The base carries a 130 kg robot arm on a 300 mm square stand plate, indoors, and 2,000 are needed a year. Measured from the centre of its underside, it meets four M16 bolts on a 250 mm square and two 8 mm dowels at opposite corners (100 across, 130 along); a reducer with a 176 mm spigot, seated 218 up, with nine M10 on a 130 circle; a cable tube's 84 mm flange, 213 up, with four M4 on a 71 circle; a connector plate 160 behind, with six M4 at 78 to each side and 38, 110 and 182 up; a stop block 134 behind and 195 up, with two M10 84 apart; an M6 earth screw, seen from behind 133 to the right, 97 behind and 14 up; and the reducer's 6 mm grease outlet, 49 to the left and 18 behind, which must be led out through the side to an M6 plug. The reducer brings 1,225 N m about the upright axis and about 1,350 N m of tilt, and a run-away pushes the stop block sideways with 35 kN, 80 mm above its seat.

Cables must rise through the middle and be reached from behind, so the base is a hollow casting. A356 is sand cast upright round one core, heat treated to T6 and milled from three sides. The grease way is drilled and tapped from a fourth.

The walls are about 8 to 13 mm thick. Metal is added where the loads enter. The deck under the reducer is 24 mm thick and takes M10 threads 17 mm deep. The roof under the stop block is 23 mm thick, and the 140 × 130 mm rear window below it has 18 mm corner radii, so that the 35 kN blow finds no sharp corner there. Inside, the core gives the roof a 10 mm radius along both side walls. With the window alone rounded, the blow would find two sharp edges there.

At the foot, tilt across a diagonal pulls one bolt with up to 1,350 / 0.354 = 3.8 kN. The foot is 13 mm thick there and spot-faced 32 mm wide for 30 mm washers. The skirt flares out into the four corners, where the bolts are.

The model, in build123d:

```python
"""Base."""

import functools
import math
from typing import NamedTuple
from build123d import *

PX = (1, 0, 0)
PY = (0, 1, 0)
PZ = (0, 0, 1)
NZ = (0, 0, -1)
FRONT = Plane.XZ  # outlines in (x, z), heights forward, along -y
PLAN = Plane.XY
PITCH = {2.5: 0.45, 3: 0.5, 4: 0.7, 5: 0.8, 6: 1, 8: 1.25, 10: 1.5, 12: 1, 15: 1, 16: 2, 25: 1.5, 36: 1.5}  # M12, M15, M25 and M36 are fine threads
TAP_DRILL = {3: 2.5, 4: 3.3, 5: 4.2, 6: 5, 8: 6.8, 10: 8.5, 12: 11, 16: 14, 25: 23.5}
CLEAR = {2.5: 2.9, 3: 3.4, 4: 4.5, 5: 5.5, 6: 6.6, 8: 9, 10: 11, 16: 18}
DRAFT = 1.5
LEAD_IN = 0.5
DRILL_POINT = 140
PLUG = 6
SLOT_PLAY = 1  # a dowel in a slot has so much room toward each end


class Cut(NamedTuple):
    """A machined feature: its mouth lies at `at` and looks along `out`; it goes `depth` in, and clears `over` in front of the mouth."""
    kind: str
    at: tuple
    out: tuple
    d: object = 0
    depth: float = 0
    over: float = 0


def faced(at, out):
    """Everything beyond this plane is milled off."""
    return [Cut("face", tuple(at), out, over=20)]


def pad(at, out, w, h, over, r=10):
    """A flat, w along the first axis of its plane, milled by a cutter of radius r."""
    return [Cut("pad", tuple(at), out, (w, h, r), 0, over)]


def pocket(spots, out, d, depth, over=0):
    return [Cut("pocket", tuple(p), out, d, depth, over) for p in spots]


def seat(spots, out, d, depth):
    """An H7 bore with a lead-in."""
    return [Cut("seat", tuple(p), out, d, depth) for p in spots]


def drilled(spots, out, d, depth, over=0):
    return [Cut("hole", tuple(p), out, d, depth, over) for p in spots]


def tapped(spots, out, m, depth):
    return [Cut("tap", tuple(p), out, m, depth) for p in spots]


def reamed(spots, out, d, depth):
    """Dowel holes, H7, with a lead-in. On the mill the reamer stops short of the drill."""
    return [Cut("ream", tuple(p), out, d, depth) for p in spots] + [Cut("sink", tuple(p), out, d + 2 * LEAD_IN) for p in spots]


def ported(ports):
    """Ways for grease or oil, (mouth, out, length), each tapped for its plug."""
    return [cut for at, out, length in ports for cut in drilled([at] * (length > 13), out, TAP_DRILL[PLUG], length) + tapped([at], out, PLUG, 11)]


def plane_at(at, out):
    """A plane that looks along out. Its first axis is Y if it looks along X, else X."""
    out = Vector(out).normalized()
    first = Vector(PY if abs(out.X) > 0.9 else PX)
    return Plane(Vector(at), first - out * first.dot(out), out)


def ring_of(at, out, pcd, count, first=0):
    """Points on a bolt circle; count may be a list of angles."""
    angles = [first + 360 * k / count for k in range(count)] if isinstance(count, int) else count
    return [tuple(plane_at(at, out).from_local_coords((*polar(pcd / 2, a), 0))) for a in angles]


def polar(r, angle, about=(0, 0)):
    return about[0] + r * math.cos(math.radians(angle)), about[1] + r * math.sin(math.radians(angle))


def shifted(spots, way, by):
    return [tuple(Vector(p) + Vector(way) * by) for p in spots]


def both(half, axis=0):
    """An outline from its half, mirrored in the given coordinate."""
    other = [tuple(-v if i == axis else v for i, v in enumerate(p)) for p in reversed(half) if p[axis]]
    return [*half, *other]


def outline(points, r=0):
    """A closed wire through (x, y) or (x, y, corner radius)."""
    corners = []
    for before, p, after in zip([points[-1], *points], points, [*points[1:], points[0]]):
        here, radius = Vector(p[:2]), p[2] if len(p) > 2 else r
        a, b = (Vector(before[:2]) - here).normalized(), (Vector(after[:2]) - here).normalized()
        half = math.radians(a.get_angle(b)) / 2
        corners.append([here + a * (radius / math.tan(half)), here + (a + b).normalized() * (radius / math.sin(half) - radius), here + b * (radius / math.tan(half))] if radius else [here])
    edges = []
    for corner, following in zip(corners, [*corners[1:], corners[0]]):
        if len(corner) > 1:
            edges.append(Edge.make_three_point_arc(*corner))
        if (corner[-1] - following[0]).length > 1e-6:
            edges.append(Edge.make_line(corner[-1], following[0]))
    return Wire(edges)


def inset(points, by, r=0):
    """The outline with each side moved inward, and its corner radii to suit."""
    turn = math.copysign(1, sum(a[0] * b[1] - a[1] * b[0] for a, b in zip(points, [*points[1:], points[0]])))
    moved = []
    for before, p, after in zip([points[-1], *points], points, [*points[1:], points[0]]):
        here, radius = Vector(p[:2]), p[2] if len(p) > 2 else r
        a, b = (here - Vector(before[:2])).normalized(), (Vector(after[:2]) - here).normalized()
        q = here + Vector(-a.Y - b.Y, a.X + b.X) * (turn * by / (1 + a.dot(b)))
        moved.append((q.X, q.Y, radius and max(radius - by * math.copysign(1, turn * a.cross(b).Z), 1)))
    return moved


def oblong(x0, x1, y0, y1, r=0):
    return [(x0, y0, r), (x1, y0, r), (x1, y1, r), (x0, y1, r)]


def stack(plane, sections, r=0, smooth=False):
    """A loft through (height, outline) on a plane; with r, all its edges are rounded."""
    solid = Solid.make_loft([plane.offset(h) * outline(points) for h, points in sections], not smooth)
    return solid.fillet(r, solid.edges()) if r else solid


def drafted(plane, points, start, end, r=0, slope=DRAFT):
    """An outline drawn from the height start to the height end with draft; r rounds the far edge."""
    solid = stack(plane, [(start, points), (end, inset(points, abs(end - start) * math.tan(math.radians(slope))))])
    return rounded_at(solid, plane, end, r) if r else solid


def rounded_at(solid, plane, height, r):
    """Rounds the edges that lie at one height."""
    return solid.fillet(r, [e for e in solid.edges() if all(abs(plane.to_local_coords(e @ t).Z - height) < 1e-3 for t in (0, 0.5, 1))])


def prism(plane, points, start, end):
    return Solid.extrude(plane.offset(start) * Face(outline(points)), plane.z_dir * (end - start))


def chamfered(profile):
    """A lathe profile of (r, z) or (r, z, chamfer), as plain points."""
    points = []
    for before, p, after in zip([profile[-1], *profile], profile, [*profile[1:], profile[0]]):
        here = Vector(p[:2])
        points += [tuple(here + (Vector(q[:2]) - here).normalized() * p[2])[:2] for q in (before, after)] if len(p) > 2 else [p]
    return points


def turned(profile, at=(0, 0, 0), out=PZ):
    """A profile of (r, z) or (r, z, chamfer), revolved about out."""
    return plane_at(at, out) * Solid.revolve(Plane.XZ * Face(outline(chamfered(profile))), 360, Axis.Z)


def boss(at, out, d, length, r=0, slope=DRAFT):
    """A cone with draft, d across at its root; r rounds its end."""
    tip = d / 2 - length * math.tan(math.radians(slope))
    return plane_at(at, out) * Rot(0, 0, 37) * Solid.revolve(Plane.XZ * Face(outline([(0, 0), (d / 2, 0), (tip, length, r), (0, length)])), 360, Axis.Z)


def tube(bore, d, z0, z1, edge=0):
    """The profile of a plain ring, or of a rod if bore is 0."""
    c = (edge,) if edge else ()
    return [(bore / 2, z0, *(c if bore else ())), (d / 2, z0, *c), (d / 2, z1, *c), (bore / 2, z1, *(c if bore else ()))]


def tap_drill(m, depth):
    """Diameter and full depth of the hole under a thread."""
    return TAP_DRILL[m], depth + 2 * PITCH[m]


def cutter(cut):
    """The room that a machined feature takes."""
    top, point = cut.over + 0.01, math.tan(math.radians(90 - DRILL_POINT / 2))
    if cut.kind in ("face", "pad"):
        w, h, r = cut.d or (2000, 2000, 0)
        return prism(plane_at(cut.at, cut.out), oblong(-w / 2, w / 2, -h / 2, h / 2, r), 0, cut.over)
    if cut.kind == "slot":
        run, r = Vector(cut.d[0]) - Vector(cut.at), cut.d[1]
        return prism(Plane(cut.at, run, cut.out), oblong(-r, run.length + r, -r, r, r), 0, cut.over)
    if cut.kind == "dowel slot":
        levels = [(z, cut.d[0] / 2 + flare) for z, flare in ((-cut.depth, 0), (-LEAD_IN, 0), (top, LEAD_IN + top))]
        return stack(Plane(cut.at, cut.d[1], cut.out), [(z, oblong(-r - SLOT_PLAY, r + SLOT_PLAY, -r, r, r)) for z, r in levels])
    if cut.kind in ("spigot", "groove"):
        return turned(tube(*cut.d, 0, top), cut.at, cut.out)
    r = cut.d / 2
    if cut.kind == "tap":
        d, deep = tap_drill(cut.d, cut.depth)
        side = [(r, top), (r, -cut.depth), (d / 2, -cut.depth), (d / 2, -deep), (0, -deep - d / 2 * point)]
    else:
        side = {**dict.fromkeys(("pocket", "bore", "thread"), [(r, top), (r, -cut.depth), (0, -cut.depth)]),
                "seat": [(r + LEAD_IN + top, top), (r, -LEAD_IN), (r, -cut.depth), (0, -cut.depth)],
                "hole": [(r, top), (r, -cut.depth), (0, -cut.depth - r * point)],
                "ream": [(r, top), (r, -cut.depth), (r - 0.1, -cut.depth), (r - 0.1, -cut.depth - 1), (0, -cut.depth - 1 - r * point)],
                "sink": [(r + top, top), (0, -r)]}[cut.kind]
    return turned([(0, top), *side], cut.at, cut.out)


def machine(cuts):
    """Takes a list of machined features from the piece that is being built."""
    for cut in cuts:
        if cut.kind in ("face", "pad", "slot", "spigot", "groove"):
            add(cutter(cut), mode=Mode.SUBTRACT)
    for kinds in (("pocket",), ("thread",), ("seat", "bore", "sink"), ("hole", "tap", "ream", "dowel slot")):
        if cutters := [cutter(cut) for cut in cuts if cut.kind in kinds]:
            add(cutters, mode=Mode.SUBTRACT)


ORIGIN = (0, 0, 0)
CORD, GROOVE_DEPTH, GROOVE_W = 2, 1.6, 2.7  # O-rings
FOOT_BOLTS = [(x, y) for x in (-125, 125) for y in (-125, 125)]
PIN_D, PIN_L, FOOT_PINS = 8, 20, [(100, -130), (-100, 130)]  # dowels under the foot
STOCK = 3  # to be milled off the underside and the top
BASE_H, BASE_WALL, FOOT_T, FOOT_SEAT, DECK_UNDER, BASE_BACK = 222, 9, 16, 13, 194, 160
BASE_FOOT = both([(147, -147, 16), (147, -76, 25), (135, -54, 25), (135, 54, 25), (145, 86, 25), (145, 147, 16)])
BASE_LOW = both([(72, -143, 30), (131, -61, 30), (131, 61, 30), (72, 141, 30)])
BASE_FLARE = [(z, both([(72 + 0.7 * by, y - 143, 30), (131 - y, -61 - by, 30), (131 - y, 61 + by, 30), (72 + 0.7 * by, 141 - y, 30)])) for z, by, y in ((15, 18, 0), (17.5, 8, 0.2), (22, 2, 0.6), (30, -1, 1.4))]  # the skirt runs out into the four corners
BASE_NECK = both([(49.3, -119, 112), (119, -49.3, 112), (119, 49.3, 112), (49.3, 119, 112)])
BASE_BOX, BASE_BOX_H = oblong(-93, 93, 60, 168, 12), 197
ROOF_UNDER, WINDOW_R, ROOF_R = 172, 18, 10  # the box's thick roof carries the J1 stop block; its window, and its inner edges along the side walls, are well rounded for the same blow
BASE_WINDOW = oblong(-70, 70, 42, ROOF_UNDER, WINDOW_R)
J1_CARRIER_Z = 218
J1_SPIGOT = 176
J1_CASE_D = 222
TUBE_Z = 213
TUBE_BORE = 50
TUBE_FLANGE = 84
TUBE_O_RING = 59
J1_CARRIER_BOLTS = ring_of((0, 0, J1_CARRIER_Z), PZ, 130, 9)
TUBE_SCREWS = ring_of((0, 0, J1_CARRIER_Z), PZ, 71, 4, 45)
PLATE_SCREWS = [(x, z) for x in (-78, 78) for z in (38, 110, 182)]
STOP_AT = (0, 134, BASE_BOX_H - 2)
STOP_SCREWS = (-42, 42)
EARTH_AT = (-133, 97, FOOT_SEAT + 1)
J1_OUTLET_ANGLE, J1_OUTLET_Z = 20, 205  # the grease leaves under the reducer
J1_OUTLET, BASE_PORTS = polar(52, J1_OUTLET_ANGLE), [((*polar(120.3, J1_OUTLET_ANGLE), J1_OUTLET_Z), (*polar(1, J1_OUTLET_ANGLE), 0), 68)]
BASE_CUTS = [
    *faced(ORIGIN, NZ), *drilled([(*p, 0) for p in FOOT_BOLTS], NZ, CLEAR[16], FOOT_T + 2), *tapped([(*EARTH_AT[:2], 0)], NZ, 6, FOOT_T + 3), *reamed([(*p, 0) for p in FOOT_PINS], NZ, PIN_D + 0.02, PIN_L / 2 + 0.5),
    *faced((0, 0, BASE_H), PZ), *seat([(0, 0, BASE_H)], PZ, J1_SPIGOT, BASE_H - J1_CARRIER_Z), *seat([(0, 0, J1_CARRIER_Z)], PZ, TUBE_FLANGE, J1_CARRIER_Z - TUBE_Z),
    *pocket([(0, 0, TUBE_Z)], PZ, TUBE_O_RING + CORD + GROOVE_W, GROOVE_DEPTH), *pocket([(*p, FOOT_SEAT) for p in FOOT_BOLTS], PZ, 32, 0, 8), *pad(STOP_AT, PZ, 130, 24, 4), *pocket([EARTH_AT], PZ, 16, 0, 4),
    *drilled([(*J1_OUTLET, J1_CARRIER_Z)], PZ, 6, J1_CARRIER_Z - J1_OUTLET_Z + 3), *tapped(J1_CARRIER_BOLTS, PZ, 10, 17), *tapped([(x, *STOP_AT[1:]) for x in STOP_SCREWS], PZ, 10, STOP_AT[2] - ROOF_UNDER + 4), *tapped(shifted(TUBE_SCREWS, NZ, J1_CARRIER_Z - TUBE_Z), PZ, 4, 9),
    *faced((0, BASE_BACK, 0), PY), *tapped([(x, BASE_BACK, z) for x, z in PLATE_SCREWS], PY, 4, 9.5)]


@functools.cache
def base_form():
    with BuildPart() as form:
        add(drafted(PLAN, BASE_FOOT, -STOCK, FOOT_T, 3))
        add(stack(PLAN, [*BASE_FLARE, (207, BASE_NECK), (212, inset(BASE_NECK, 1.8)), (215, inset(BASE_NECK, 5))]))
        add(boss((0, 0, 205), PZ, J1_CASE_D + 2, BASE_H + STOCK - 205))
        add(drafted(PLAN, BASE_BOX, -STOCK, BASE_BOX_H, 6, 1.2) & prism(PLAN, oblong(-100, 100, 0, BASE_BACK + 2.5), -10, BASE_H))
    return form.part


@functools.cache
def base_rooms():
    with BuildPart() as rooms:
        add(stack(PLAN, [(-STOCK - 1, inset(BASE_LOW, BASE_WALL - 1)), (DECK_UNDER - 10, inset(BASE_NECK, BASE_WALL - 2)), (DECK_UNDER, inset(BASE_NECK, BASE_WALL + 8))]))
        add(stack(PLAN, [(-STOCK - 1, oblong(-82, 82, 50, BASE_BACK - 13, 6)), (ROOF_UNDER, oblong(-79, 79, 50, BASE_BACK - 13, 6))])
            & prism(FRONT, both([(83, -STOCK - 2), (79, ROOF_UNDER, ROOF_R)]), -BASE_BACK, 0))  # rounds the edges under the roof, and clears the drafted sides below them
        add(prism(FRONT, BASE_WINDOW, -BASE_BACK - 12, -100))
        add(boss((0, 0, DECK_UNDER - 5), PZ, TUBE_BORE + 4, 55))
    return rooms.part


with BuildPart() as base:
    add(base_form())
    add(base_rooms(), mode=Mode.SUBTRACT)
    machine(BASE_CUTS + ported(BASE_PORTS))

result = base.part
```
